This piece straps to a child's forearm and anchors the rod that works a prosthetic hand. Datum: the wrist axis; x toward the fingers, y across, z out of the back.

- Wrist pins lie on the datum axis, one each side. Their 8.8 mm shanks occupy |y| 32.1 to 37.4. A 2.2 × 9.5 pan-head screw enters each at |y| 34.7, from below and behind at 45°.
- The palm's walls stand outside |y| 37.7.
- The rod's head pivots at x −59.1, z 32.7. It is 17.2 wide and 9 high, with 7 mm trunnions out to |y| 12.4, flattened 0.6 behind their axis. It pulls or pushes with up to 220 N and must go in without tools. The rod's adjuster barrel, 14.6 mm across, begins 11.8 mm ahead of the pivot, or 10.55 with the rod set shortest.
- A foam pad sits at x −84 to −58 on a face of 90 radius, crown at z 24.5.
- A foam disc, 16 mm across and 3 thick, is glued to each arm's inner face over the wrist pin's end, at |y| 29 to 32.
- The strap is 50 mm hook-and-loop.

Children drop it; 0 to 45 °C. We need 200 a year, each to its wearer's size.

Every cuff has its own size, so I print it, in PLA for stiffness. It stands on its lower edges, which puts the layers along the two arms and the strap bars, where the pull runs.

The arms are 5.4 mm thick at the pivots, so the pins' shanks have their full length in a reamed 9 mm seat. Their ends are rounded to 8 mm about the axis and close on nothing as the wrist bends. A small flat takes each cross screw's head.

The rod's head lies in a pocket 18 mm wide. Its trunnions run forward through hooked slots 4.4 mm high. They are 4.1 mm deep with the rod upright and 7 mm with it lying down, so the rod cannot leave in use. The slots' front ends take the pull. A ledge across the pocket, 4 mm thick at its top, takes the push.

Two slots a side, 57 mm long, let the tape pass round the bar between them.

CAD program (CadQuery, mm):

```python
"""Cuff."""

import math
import cadquery as cq

ROD_HEAD = (-59.1, 32.7)
CUFF_MID, CUFF_KEEL = 2, -24
CUFF_SKIN = [(-94, 35.6, 28.6, 2.6), (-92.5, 37.2, 30, 2.6), (-87, 39.2, 31.4, 2.5), (-79, 40.9, 32.8, 2.5), (-70, 41.2, 32.8, 2.5),
             (-55, 40, 31.6, 2.8), (-40, 38.4, 31.6, 3.3), (-25, 36.9, 31.6, 3.6), (-10, 36.6, 31.6, 3.4), (9, 36.6, 31.6, 3.4)]
CUFF_ROOM = [(-95, 33.6, 27, 2.6), (-86, 35.6, 27.6, 2.55), (-73, 37.6, 29.6, 2.5), (-57, 36.6, 29, 2.65), (-48, 35.6, 26.6, 2.85),
             (-40, 34.6, 27, 3), (-25, 32.8, 27.4, 3.4), (-10, 32.4, 27.6, 3.5), (10, 32.4, 27.6, 3.5)]
CUFF_BOSS = [(-86, 35.5, 29.5, 2.3), (-81, 38, 33, 2.2), (-76.5, 39.3, 37.2, 2.1), (-72.5, 39.6, 39.9, 2.1), (-58, 39.4, 39.9, 2.1),
             (-54.5, 38.6, 39, 2.1), (-52, 36.2, 36, 2.1), (-50.6, 32, 29.5, 2.1)]
CUFF_LOWER_EDGE = [(-95, 17), (-93.5, 5), (-89, -3.4), (-80, -8), (-70, -8.2), (-45, -6.8), (-14, -5.2)]  # alike on both sides
CUFF_SCOOP = [(-51, 33), (-48.2, 29.6), (-44.2, 25.8), (-38.8, 22.8), (-26, 18.8), (-9, 15.8)]
CUFF_LIP = [(-46, 0), (-45.7, 11), (-44.6, 19), (-42, 24.6), (-36.5, 28.3), (-24, 30.6), (-9, 31), (9, 31)]
ARM_END_R, ARM_OUT, ARM_IN = 8, 37.4, 32
ARM_END_ARC = (-99, 155)  # start and sweep: round about the pivot, the arm's end closes on nothing
CUFF_SLOT_X, CUFF_SLOT_Z, CUFF_SLOT_H = (-82.5, -25.3), (6.4, -2.3), 2.5  # for 50 mm hook-and-loop tape
POCKET_REAR, POCKET_HALF, POCKET_FLOOR = -71.6, 9, 26.5
HOOK_X, HOOK_HALF, HOOK_BEND = -66.8, 12.9, 3.5
CUFF_LAND_H, CUFF_LAND_FLARE = 10, 35  # the liner's land widens into the cuff's roof by this angle
LEDGE_GAP, LEDGE_LEAN, LEDGE_TOP = 0.2, 15, 4  # behind the rod's head: gap, angle of its face, length of its top
WRIST_BORE, WRIST_SEAT, WRIST_PLAY, WRIST_BOSS_D = 10, 9, 0.2, 15  # reamed in palm and arm; the play comes off the pin
CROSS_CLEAR = 2.4
CROSS_LEAN, CROSS_FLAT = 45, 5.2  # it is driven from below and behind, so many degrees from plumb, onto a flat this long
PALM_REAR = -8.8
HEAD_REAR = -0.6
HEAD_FRONT = 6
TRUNNION_D = 7
TRUNNION_PLAY = 0.3
CUFF_LINER_X = (-84, -58)
CUFF_LINER_R = 90
CUFF_LINER_TOP = 24.5
CUFF_LINER_ANGLE = 26
WRIST_PAD_D = 16
CROSS_Y = (ARM_IN + ARM_OUT) / 2


def oval(half, up, down, n_up, n_down):
    """A closed outline in XY, 2 x half wide. Fullness 2 is an ellipse, 4 nearly square."""
    edges = []
    for high, n in ((up, n_up), (-down, n_down)):
        turns = [k * math.pi / 400 for k in range(1, 400)]
        fine = [cq.Vector(half * math.copysign(abs(math.cos(t)) ** (2 / n), math.cos(t)), high * math.sin(t) ** (2 / n), 0) for t in turns]
        fine = [cq.Vector(half, 0, 0), *fine, cq.Vector(-half, 0, 0)]
        run = [0]
        for a, b in zip(fine, fine[1:]):
            run.append(run[-1] + (b - a).Length)
        points, i = [], 0
        for k in range(1, 12):
            s = run[-1] * k / 12
            while run[i + 1] <= s:
                i += 1
            points.append(fine[i] + (fine[i + 1] - fine[i]) * ((s - run[i]) / (run[i + 1] - run[i])))
        ways = [cq.Vector(0, way * math.copysign(run[-1] / 12, high), 0) for way in (1, -1)]
        edges.append(cq.Edge.makeSpline([fine[0], *points, fine[-1]], tangents=ways, parameters=list(range(13)), scale=False))
    return cq.Wire.assembleEdges(edges)


def even(rows, count):
    """Rows at even steps, on curves that pass through the given ones and never overshoot them."""
    spans = list(zip(rows, rows[1:]))
    steps = [math.hypot(b[0] - a[0], max(abs(v - u) for u, v in zip(a[1:5], b[1:5]))) for a, b in spans]
    rates = [[(v - u) / h for u, v in zip(a, b)] for (a, b), h in zip(spans, steps)]
    inner = [[2 * p * q / (p + q) if p * q > 0 else 0 for p, q in zip(a, b)] for a, b in zip(rates, rates[1:])]
    slopes, out = [rates[0], *inner, rates[-1]], []
    for i in range(count):
        s, k = i * sum(steps) / (count - 1), 0
        while k < len(steps) - 1 and s > steps[k]:
            s, k = s - steps[k], k + 1
        t, h = s / steps[k], steps[k]
        out.append([(1 + 2 * t) * (1 - t) ** 2 * a + t * (1 - t) ** 2 * h * p + t * t * (3 - 2 * t) * b + t * t * (t - 1) * h * q
                    for a, b, p, q in zip(rows[k], rows[k + 1], slopes[k], slopes[k + 1])])
    return out


def body(rows, count=24):
    """A smooth solid along x through rows of x, y0, y1, z0, z1, fullness above and below, widest line."""
    wires = []
    for x, y0, y1, z0, z1, above, below, mid in even(rows, count):
        plane = cq.Plane((x, (y0 + y1) / 2, mid), (0, 1, 0), (1, 0, 0))
        wires.append(oval((y1 - y0) / 2, z1 - mid, mid - z0, above, below).moved(cq.Location(plane)))
    return cq.Workplane(obj=cq.Solid.makeLoft(wires))


def arch(rows, count=24):
    """A body of the cuff: the same on both sides."""
    return body([(x, -half, half, CUFF_KEEL, top, n, 2.5, CUFF_MID) for x, half, top, n in rows], count)


def round_y(d, ys):
    """A bore or a boss across the hand, about the wrist's pivot."""
    return cq.Workplane("XZ", origin=(0, ys[1], 0)).circle(d / 2).extrude(ys[1] - ys[0])


def lead_in(d, y, way, size=0.4):
    """The chamfer at the mouth of a bore across the hand, which opens toward way (1 or -1)."""
    return cq.Workplane(obj=cq.Solid.makeCone(d / 2 - 0.2, d / 2 + size + 1, size + 1.2,
                                              cq.Vector(0, y - way * (size + 0.2), 0), cq.Vector(0, way, 0)))


def prism_y(points, half):
    """A polygon in x and z, extruded to half on both sides of the middle."""
    return cq.Workplane("XZ").polyline(points).close().extrude(half, both=True)


def both_sides(points):
    """A symmetrical outline from its half; y comes first in each point."""
    return points + [(-y, z) for y, z in reversed(points)]


def turned(points, angle):
    """Points (x, z) turned about the origin, from x toward -z."""
    c, s = math.cos(math.radians(angle)), math.sin(math.radians(angle))
    return [(x * c + z * s, z * c - x * s) for x, z in points]


def on_arm_end(angle):
    """The point (x, z) of the arm's round end at this angle."""
    return ARM_END_R * math.cos(math.radians(angle)), ARM_END_R * math.sin(math.radians(angle))


# The room for the forearm leaves a land under the rod's pocket, which is the liner's seat
(rear, front), lip_x = CUFF_LINER_X, CUFF_SCOOP[0][0]
wide = CUFF_LINER_R * math.sin(math.radians(CUFF_LINER_ANGLE / 2))
base = CUFF_LINER_TOP - CUFF_LINER_R + math.sqrt(CUFF_LINER_R**2 - wide**2) - 0.2
outlines = []
for rise in (0, CUFF_LAND_H):
    out = rise * math.tan(math.radians(CUFF_LAND_FLARE))
    bevel = out * math.tan(math.radians(22.5))  # the front corners are cut at 45 degrees
    half = [(wide + front - lip_x + bevel, lip_x + out), (wide + out, front + bevel), (wide + out, rear - out)]
    outlines.append([(x, y, base + rise) for y, x in both_sides(half)])
bottom, top = outlines
walls = [[bottom[i - 1], bottom[i], top[i], top[i - 1]] for i in range(len(bottom))]
faces = [cq.Face.makeFromWires(cq.Wire.makePolygon([cq.Vector(*p) for p in points], close=True)) for points in (bottom, top, *walls)]
land = cq.Workplane(obj=cq.Solid.makeSolid(cq.Shell.makeShell(faces))).cut(
    cq.Workplane("YZ", origin=(0, 0, CUFF_LINER_TOP - CUFF_LINER_R)).circle(CUFF_LINER_R).extrude(-CUFF_SKIN[0][0], both=True)
)

flat = turned([(-CROSS_FLAT / 2, -ARM_END_R), (CROSS_FLAT / 2, -ARM_END_R)], CROSS_LEAN)
start, sweep = ARM_END_ARC
outline = (
    cq.Workplane("XZ")
    .moveTo(*CUFF_LOWER_EDGE[0])
    .spline(CUFF_LOWER_EDGE[1:], includeCurrent=True)
    .lineTo(PALM_REAR, CUFF_LOWER_EDGE[-1][1])
    .lineTo(*flat[0])
    .lineTo(*flat[1])
    .lineTo(*on_arm_end(start))
    .threePointArc(on_arm_end(start + sweep / 2), on_arm_end(start + sweep))
    .lineTo(*CUFF_SCOOP[-1])
    .spline(CUFF_SCOOP[-2::-1], includeCurrent=True)
    .lineTo(CUFF_SCOOP[0][0], 45)
    .lineTo(CUFF_LOWER_EDGE[0][0], 45)
    .close()
    .extrude(50, both=True)
)
cuff = arch(CUFF_SKIN, 40).intersect(outline)
upper = cq.Workplane("XY", origin=(-70, 0, CUFF_SLOT_Z[0] + 4)).box(100, 100, 50, centered=(True, True, False))
cuff = cuff.union(arch(CUFF_BOSS).intersect(upper))
cuff = cuff.cut(arch(CUFF_ROOM).cut(land))

# The edge of the cut-out is blunt where it meets the forearm
lip = CUFF_LIP[:0:-1] + [(x, -y) for x, y in CUFF_LIP]
cuff = cuff.cut(
    cq.Workplane("XY", origin=(0, 0, CUFF_SCOOP[-1][1])).moveTo(*lip[0]).spline(lip[1:], includeCurrent=True).close().extrude(20)
)

# Strap slots: the tape goes round the bar between them
cuff = cuff.cut(
    cq.Workplane("XZ")
    .pushPoints([(sum(CUFF_SLOT_X) / 2, z) for z in CUFF_SLOT_Z])
    .slot2D(CUFF_SLOT_X[1] - CUFF_SLOT_X[0], CUFF_SLOT_H)
    .extrude(50, both=True)
)

# Pocket of the rod's head; its floor falls away under the barrel
lip = ROD_HEAD[0] + HEAD_FRONT
cuff = cuff.cut(prism_y(
    [(POCKET_REAR, 45), (POCKET_REAR, POCKET_FLOOR), (lip, POCKET_FLOOR), (lip + 1.5, POCKET_FLOOR - 1), (lip + 1.5, POCKET_FLOOR - 5),
     (lip + 12, POCKET_FLOOR - 5), (lip + 12, 45)],
    POCKET_HALF))

# Hooked slots: the trunnions pass only while the rod stands upright
r, (x, z) = (TRUNNION_D + TRUNNION_PLAY) / 2, ROD_HEAD
low = z + HEAD_REAR - TRUNNION_PLAY / 2
hook = (
    cq.Workplane("XZ")
    .moveTo(HOOK_X - r, 45)
    .lineTo(HOOK_X - r, low + HOOK_BEND + 1.5)
    .tangentArcPoint((HOOK_X - r + HOOK_BEND + 1.5, low), relative=False)
    .lineTo(x - math.sqrt(r**2 - (z - low) ** 2), low)
    .threePointArc((x + r, z), (x, z + r))
    .lineTo(HOOK_X + r + HOOK_BEND, z + r)
    .tangentArcPoint((HOOK_X + r, z + r + HOOK_BEND), relative=False)
    .lineTo(HOOK_X + r, 45)
    .close()
    .extrude(HOOK_HALF, both=True)
)
cuff = cuff.cut(hook)

# A ledge under their way takes the rod's push on the whole width of its head
edge, high = x + HEAD_REAR - LEDGE_GAP, low - POCKET_FLOOR
cuff = cuff.union(prism_y(
    [(edge, low), (edge - LEDGE_TOP, low), (edge - LEDGE_TOP - high, POCKET_FLOOR), (edge - high * math.tan(math.radians(LEDGE_LEAN)), POCKET_FLOOR)],
    POCKET_HALF))

# Wrist pivots: each pin's seat goes through the arm, and the cross screw's hole runs into it
lean = math.radians(CROSS_LEAN)
for s in (-1, 1):
    cross = cq.Solid.makeCylinder(CROSS_CLEAR / 2, 2 * ARM_END_R, cq.Vector(0, s * CROSS_Y, 0), cq.Vector(-math.sin(lean), 0, -math.cos(lean)))
    cuff = (
        cuff.union(round_y(WRIST_BOSS_D, (s * ARM_IN, s * ARM_OUT)))
        .cut(round_y(WRIST_PAD_D + 1, (s * (ARM_IN - 2), s * ARM_IN)))
        .cut(lead_in(WRIST_SEAT, s * ARM_OUT, s, (WRIST_BORE - WRIST_PLAY - WRIST_SEAT) / 2))
        .cut(cq.Workplane(obj=cross))
    )
cuff = cuff.cut(round_y(WRIST_SEAT, (-50, 50)))

result = cuff
```
